The body of a 60 mm servo motor holds the stator and sheds its heat, some 55 W. Datum: front end, on the axis; x points to the leads.

- Stator: 56.08 mm across, from 16 to 68 mm, with a nib of 0.8 mm radius at 45°. It reacts with 3.8 N m and must stay tight at 100 °C. The resin round its winding bonds to the bore for 5.7 mm at each end of it.
- End shields: registers of 55.47 mm in front and 55.97 mm at 84.5 mm, each 2 mm long. M3 screws at (26.5, 16.2) mm and quarter turns reach 7.7 mm in. The rear cover's M2.5 screws, at (16.2, 26.5) mm and quarter turns, end 0.3 mm short of the rear face.
- Lead side: a plug 11.9 × 4 mm passes at 79.5 mm. An M3 earth screw, with a serrated washer under its lug, sits at 78.5 mm, 11.2 mm off centre, and two M2.5 cap screws at 67.5 mm, 12.5 mm off centre.
- Corners: 7 mm screw heads and a straight key pass along (±24.75, ±24.75) mm.

Outside at most 62 mm square. Splashes. 3,000 a year.

Everything that runs along the motor can come from one section, so I extrude it in 6063, cut it to 84.5 mm, bore it and anodise it. The section is 60 mm square. Rounded notches in the corners pass the screw heads and key, and four 2.5 mm ports take M3 threads, 10 mm deep, at each end.

The stator is shrunk into a 56 mm bore with the frame heated. Its 0.08 mm of interference stretches the 2 mm wall by 0.14%, at most about 100 MPa. At 100 °C aluminium opens some 0.05 mm more than steel, so 0.03 mm remains at the drawn sizes. An H7 bore at its largest takes all of that. The resin's bond, some 2,000 mm² at 28 mm from the axis, then carries the 3.8 N m at 0.07 MPa. A groove at 45°, where the wall is 3 mm thick, takes the nib as a third hold and leaves 2.1 mm behind it. The front 16 mm is bored only 55.5 mm, which gives the stator a shoulder.

The window is 14 × 7 mm with a chamfered outer edge. The earth and cap threads lie off centre, where the wall is over 4 mm thick. Anodising insulates, so the earth screw's serrated washer must cut through it to the metal, and the earth is measured on each motor.

The part in build123d (millimetres):

```python
"""Motor frame, from its front end at z = 0 to the rear.

Names that end in _X are stations from the motor's mounting face, 7.5 mm in front of that end.
"""

from build123d import *

EDGE, LEAD_IN = 0.3, 0.5  # broken edges, and the window's chamfer
PITCH = {2: 0.4, 2.5: 0.45, 3: 0.5, 4: 0.7, 5: 0.8}


def steps(start, *rows):
    """A stepped shaft or bore from (diameter, end) rows: (diameter, from, to) for each step."""
    return [(d, z0, z1) for (d, z1), z0 in zip(rows, [start] + [z for _, z in rows])]


def pinwheel(a, b):
    return [(a, b), (-b, a), (-a, -b), (b, -a)]


SQUARE = 60
FRAME_X, SHIELD_X = 7.5, 92
FRAME_L, NOTCH_AT, NOTCH_R, NOTCH_EDGE_R = SHIELD_X - FRAME_X, 20.6, 4.5, 2
RIB_GROOVES, RIB_FIRST, RIB_PITCH, RIB_GROOVE_W, RIB_GROOVE_DEPTH = 7, 11.8, 0.9, 0.7, 0.09
PORT_A, PORT_B, PORT_THREAD = 26.5, 16.2, 10  # screw ports along the frame, the depth of their threads
PORTS, COVER_SCREWS = pinwheel(PORT_A, PORT_B), pinwheel(PORT_B, PORT_A)
STATOR_X, STATOR_D, FRAME_FRONT_D = 23.5, 56, 55.5
STATOR_KEY_D, STATOR_KEY_ANGLE, STATOR_KEY_PLAY = 1.6, 45, 0.2  # a nib on the yoke runs in a groove of the extrusion
FRAME_BORE = steps(0, (FRAME_FRONT_D, STATOR_X - FRAME_X), (STATOR_D, FRAME_L))
WINDOW_X = 86
WINDOW_L = 7
WINDOW_W = 14
WINDOW_R = 2
EARTH_AT = 11.2
TIP_ROOM_D, TIP_ROOM_DEPTH = 3, 1  # under the cover's screws
CAP_X = 62
CAP_SCREW_L = 13
CAP_SCREW_AT = 12.5
FROM_TOP = (Align.CENTER, Align.CENTER, Align.MAX)


def contour(rows, edge=EDGE, inside=False):
    """The (diameter, z) corners of a stepped shaft or bore, its outer corners broken."""
    way, corners = (-1 if inside else 1), []
    for k, (d, z0, z1) in enumerate(rows):
        for z, along, next_to in ((z0, 1, k - 1), (z1, -1, k + 1)):
            rise = way * (d - rows[next_to][0]) / 2 if 0 <= next_to < len(rows) else 4 * edge
            size = max(min(edge, round(rise - 0.3, 1)), 0)
            corners += [(d - way * 2 * size, z), (d, z + along * size)][::along] if size else [(d, z)]
    return corners


def half_section(corners):
    """What lies between a contour and the axis."""
    with BuildSketch(Plane.XZ) as sketch:
        with BuildLine():
            Polyline((0, corners[0][1]), *[(d / 2, z) for d, z in corners], (0, corners[-1][1]), close=True)
        make_face()
    return sketch.sketch


def bore(rows, edge=EDGE):
    return half_section(contour(rows, edge, inside=True))


def drilled(d, depth):
    """Blind holes at the active locations, into the material along -z."""
    Cylinder(d / 2, depth, align=FROM_TOP, mode=Mode.SUBTRACT)
    with Locations((0, 0, -depth)):
        Cone(0, d / 2, 0.3 * d, align=FROM_TOP, mode=Mode.SUBTRACT)


def frame_outline():
    """The motor's section: a square with a rounded notch for the key at each corner."""
    with BuildSketch() as sketch:
        Rectangle(SQUARE, SQUARE)
        with PolarLocations(0, 4):
            with Locations((NOTCH_AT, NOTCH_AT)):
                Rectangle(SQUARE, SQUARE, align=Align.MIN, mode=Mode.SUBTRACT)
        fillet([v for v in sketch.vertices() if abs(abs(v.X) - abs(v.Y)) < 0.1], NOTCH_R)
        fillet([v for v in sketch.vertices() if max(abs(v.X), abs(v.Y)) > SQUARE / 2 - 0.1], NOTCH_EDGE_R)
    return sketch.sketch


def frame_section():
    with BuildSketch() as sketch:
        add(frame_outline())
        with PolarLocations(0, 2):
            with Locations(*[(side * (RIB_FIRST + k * RIB_PITCH), SQUARE / 2) for side in (-1, 1) for k in range(RIB_GROOVES)]):
                Polygon((-RIB_GROOVE_W / 2, 0), (0, -RIB_GROOVE_DEPTH), (RIB_GROOVE_W / 2, 0), align=None, mode=Mode.SUBTRACT)
        with Locations(*PORTS):
            Circle((3 - PITCH[3]) / 2, mode=Mode.SUBTRACT)
    return sketch.sketch


def stator_keyway():
    with BuildSketch() as sketch:
        with PolarLocations(STATOR_D / 2 - STATOR_KEY_D, 1, STATOR_KEY_ANGLE):
            SlotCenterToCenter(2 * STATOR_KEY_D, STATOR_KEY_D + STATOR_KEY_PLAY)
    return sketch.sketch


with BuildPart() as frame:
    extrude(frame_section(), FRAME_L)
    revolve(bore(FRAME_BORE), Axis.Z, mode=Mode.SUBTRACT)
    extrude(stator_keyway(), FRAME_L, mode=Mode.SUBTRACT)
    with Locations(*[(x, y, z) for x, y in PORTS for z in (PORT_THREAD / 2, FRAME_L - PORT_THREAD / 2)]):
        Cylinder(3 / 2, PORT_THREAD, mode=Mode.SUBTRACT)
    with Locations(*[(x, y, FRAME_L) for x, y in COVER_SCREWS]):
        drilled(TIP_ROOM_D, TIP_ROOM_DEPTH)
    with BuildSketch(Plane.YZ):
        with Locations((0, WINDOW_X - FRAME_X)):
            RectangleRounded(WINDOW_W, WINDOW_L, WINDOW_R)
    extrude(amount=SQUARE, mode=Mode.SUBTRACT)
    chamfer(frame.faces().sort_by(Axis.X)[-1].inner_wires()[0].edges(), LEAD_IN)
    with BuildSketch(Plane.YZ):
        with Locations((EARTH_AT, WINDOW_X - FRAME_X)):
            Circle(3 / 2)
        with Locations(*[(side * CAP_SCREW_AT, CAP_X + CAP_SCREW_L - FRAME_X) for side in (-1, 1)]):
            Circle(2.5 / 2)
    extrude(amount=SQUARE, mode=Mode.SUBTRACT)

result = frame.part
```
